- Job: hold a spray nozzle under the end of a drone's arm.
- It sits on the flat underside of an aluminium tube clamp. Datum: a point on that face's centre line, y along the arm, x across.
- The face spans x ±10 and y -32 to 38. A 2 mm slit runs along x = 0 and must be free to close when the clamp is tightened.
- The clamp's own screws cross 5.5 mm above the face, in holes of up to 4.5 mm at y = -24.5, 4 and 32.5.
- The nozzle's bracket comes from below with two M4 screws at x = 0, y = ±23.
- Load: 0.3 kg of nozzle, or 30 N in a 10 g landing.
- Outdoors, wet with spray and wash water.
- 1,000 a year.

The slit decides the fixing. A plate screwed to both jaws would hold them apart, so all four M3 screws go into one jaw, at x = -5.5. At y = ±10 and ±18 they miss the clamp's cross screws. For 30 N they are ample.

The plate is 33 × 60 mm and 5 mm thick. That gives the nozzle's M4 threads 5 mm of length, and lets the M3 heads sink 3.2 mm into counterbores with 1.8 mm of metal left under them. The nozzle's screws must not reach past the plate, because the clamp lies directly above.

It is milled from 6061-T6 and anodised against the spray. Outline and holes are cut from below in one set-up. Four notches in the long edges, 6 mm wide and 3.5 mm deep, have 2.2 mm inside corners, which a 4 mm cutter can follow.

The model, in OpenSCAD:

```openscad
// Foot plate. x and y count from the brief's datum; z = 0 is the plate's underside, and its top at z = 5 lies on the clamp's face.

$fn = 96;

foot_w = 33;
foot_l = 60;
foot_t = 5;
foot_corner = 4;
foot_notch_y = 15;
foot_notch_w = 6;
foot_notch_deep = 3.5;
foot_screws = [for (y = [-18, -10, 10, 18]) [-5.5, y]];  // all in one jaw, so that the slit can close
foot_counterbore = 3.2;
nozzle_y = 23;  // two M4 for a spray nozzle
clear_m3 = 3.4;
sides = [-1, 1];
eps = 0.01;

module rounded_rectangle(w, l, r) {
    offset(r = r)
        square([w - 2 * r, l - 2 * r], center = true);
}

module foot_profile() {
    difference() {
        rounded_rectangle(foot_w, foot_l, foot_corner);
        for (i = sides, j = sides)
            translate([i * (foot_w / 2 - foot_notch_deep + 5), j * foot_notch_y])
                rounded_rectangle(10, foot_notch_w, 2.2);
        for (s = sides)
            translate([0, s * nozzle_y])
                circle(d = 4);
    }
}

module foot() {
    difference() {
        linear_extrude(height = foot_t)
            foot_profile();
        for (p = foot_screws)
            translate([p[0], p[1], -eps]) {
                cylinder(d = clear_m3, h = foot_t + 2 * eps);
                cylinder(d = 6, h = foot_counterbore + eps);
            }
    }
}

foot();
```
